An upright guide stands on a bench instrument. A bracket is clamped to it at any height, and a light arm swings and slides on it. Heights are from the housing's seat, in mm.
- The seat has a socket of 12, 30 deep. An M6 × 16 screw comes up from below through a 3 mm washer.
- Bracket and arm have bores of 14.5. They work between z 96 and z 290, and go on from above.
- The bracket may be turned to any angle.
- The arm's bushes are PTFE and must slide freely.
- People will carry the instrument by this part: 44 N, acting 168 to one side.
- There is 369 of free height above the seat.
- Buffer splashes and wiping with alcohol.
- 2,500 a year are needed.

Any height and any angle means a plain round bar, without grooves or flats. Bright-drawn 9/16 inch bar, 14.287 mm, leaves 0.2 mm of play in the 14.5 mm bores, so its drawn surface can stay and only the ends are turned.

Carrying the instrument bends the foot with 44 × 168 = 7,400 N mm. The 12 mm spigot then sees 44 MPa, far below the yield of 6061-T6, so steel isn't needed. Left bare, the bar would stain and pit under buffer splashes, and the roughened surface would wear the PTFE bushes and make them drag. So it is anodised after turning, 10 µm thick and sealed, which also gives the PTFE a harder surface to slide on. The layer adds about 0.01 mm to each diameter, for which the bores and the socket have room: 0.20 mm of play is left in the bores and 0.03 mm in the socket. In the bath the post hangs by its M6 thread, so that no contact mark lies where the bushes slide. The program gives the sizes before anodising.

The spigot is 29 mm long in a socket of 30, so the shoulder seats before the spigot bottoms and the M6 screw pulls it tight. The screw enters by 12 mm; the thread is drilled 18 mm deep. Above the seat the post is 296 mm long, which leaves about 6 mm beyond the bracket's highest place. Its top edge is chamfered 0.6 mm to lead the bores on.

The part in build123d (millimetres):

```python
"""Post."""

import math
from build123d import *

CUT = Mode.SUBTRACT


def tan(degrees):
    return math.tan(math.radians(degrees))


POST_BOSS_Z = 81
SOCKET_D = 12
SOCKET_DEPTH = 30
POST_D = 14.287  # 9/16 in bright bar; anodising, 10 µm and sealed, adds about 0.01 to this and to the spigot
POST_TOP = 377


def half_section(points, cove=0):
    """The section of a round piece, from (radius, z) corners; cove rounds the inside ones."""
    with BuildSketch(Plane.XZ) as section:
        outline = Polygon(*points, align=None).face()
        if cove:
            ring = [Vector(p) for p in points]
            sides = [(at, (before - at).normalized(), (after - at).normalized()) for before, at, after in zip(ring[-1:] + ring, ring, ring[1:] + ring)]
            inside = [at for at, a, b in sides if a.get_angle(b) < 140 and not outline.is_inside(at + (a + b) * 0.1)]
            fillet([section.vertices().sort_by_distance(at)[0] for at in inside], cove)
    return section.sketch


TAP_DRILL = {3: 2.5, 4: 3.3, 5: 4.2, 6: 5}
PITCH = {3: 0.5, 4: 0.7, 5: 0.8, 6: 1}


def tapped(thread, depth, spare=2):
    """The section of a blind tapped hole that is entered at z = 0 and runs upward."""
    core, full = TAP_DRILL[thread] / 2, depth - spare * PITCH[thread]
    return half_section([(0, 0), (thread / 2, 0), (thread / 2, full), (core, full), (core, depth), (0, depth + core / tan(59))])


POST_LENGTH, SPIGOT, POST_THREAD_DEPTH = POST_TOP - POST_BOSS_Z, SOCKET_DEPTH - 1, 18
POST_OUTSIDE = [(SOCKET_D / 2 - 0.52, -SPIGOT), (SOCKET_D / 2 - 0.02, 0.5 - SPIGOT), (SOCKET_D / 2 - 0.02, 0), (POST_D / 2, 0), (POST_D / 2, POST_LENGTH - 0.6), (POST_D / 2 - 0.6, POST_LENGTH)]

with BuildPart() as post:
    revolve(half_section([(0, -SPIGOT), *POST_OUTSIDE, (0, POST_LENGTH)]))
    revolve(Pos(0, 0, -SPIGOT) * tapped(6, POST_THREAD_DEPTH), mode=CUT)

result = post.part
```
